A camera's hollow pan spindle needs a fixed mount above it for the encoder that reads its angle and the slip ring that feeds it. Datum: the pan axis, at the tops of three pillars.

- Pillars: Ø9.5 with M4 threads, at (−74, 35), (74, 35) and (0, −80) mm.
- Encoder: hangs below; case Ø52, two M3 screws 44 mm apart along x.
- Slip ring: drops in from above; body Ø15.5, flange Ø34, two M3 screws 26 mm apart along y. Its head stands 11.5 mm above its seat. A soft sleeve on its rotor, Ø17.3, grips the spindle's Ø17 bore and comes out with it.
- A cover's ceiling is 16.6 mm above the datum.
- The slip ring must come out without disturbing the encoder.
- Load: the two units, under 0.1 kg, and a 10 N push in service.
- Ten a year.

The ceiling leaves 16.6 − 11.5 = 5.1 mm for the mount, so it has to be a flat plate. I take 3.04 mm sheet, which leaves about 2 mm above the slip ring and gives an M3 thread six turns.

A Ø56 disc backs the whole encoder case, and three arms 16 mm wide run out to the pillars. Between disc and pillar an arm is about 52 mm long. A third of the 10 N push bends it by some 0.06 mm, which disappears again when the hand does.

The centre hole is Ø17.5, 1 mm clear of the slip ring's body all round, and just lets the rotor's soft sleeve through. All four M3 holes are tapped in the plate, so each unit has its own screws and the slip ring lifts out alone. The outline is laser-cut from 6061 and the tapped holes are made in a jig.

The model, in CadQuery:

```python
"""Encoder spider."""

from math import atan2, degrees, hypot
import cadquery as cq

CLEARANCE = {3: 3.4, 4: 4.5, 5: 5.5, 6: 6.6, 10: 11, 6.35: 6.8, 9.525: 10}

ENCODER_D = 52
ENCODER_SPAN = 44
PLATE = 3.04  # thickness of the sheet
SPINDLE_BORE = 17
PILLARS = [(-74, 35), (74, 35), (0, -80)]
SLIP_RING_SPAN = 26
SPIDER_SCREWS = PILLARS
SPIDER_HOLES = [
    (ENCODER_SPAN / 2, 0),
    (-ENCODER_SPAN / 2, 0),
    (0, SLIP_RING_SPAN / 2),
    (0, -SLIP_RING_SPAN / 2),
]

piece = cq.Workplane("XY").circle(ENCODER_D / 2 + 2).extrude(PLATE)
for x, y in PILLARS:
    arm = (
        cq.Workplane("XY", origin=(x / 2, y / 2, 0))
        .slot2D(hypot(x, y) + 16, 16, degrees(atan2(y, x)))
        .extrude(PLATE)
    )
    piece = piece.union(arm)

result = (
    piece.faces(">Z")
    .workplane(origin=(0, 0, PLATE))
    .pushPoints([(0, 0)])
    .hole(SPINDLE_BORE + 0.5)
    .pushPoints(SPIDER_SCREWS)
    .hole(CLEARANCE[4])
    .pushPoints(SPIDER_HOLES)
    .hole(3)  # M3 threads, at their full diameter
)
```
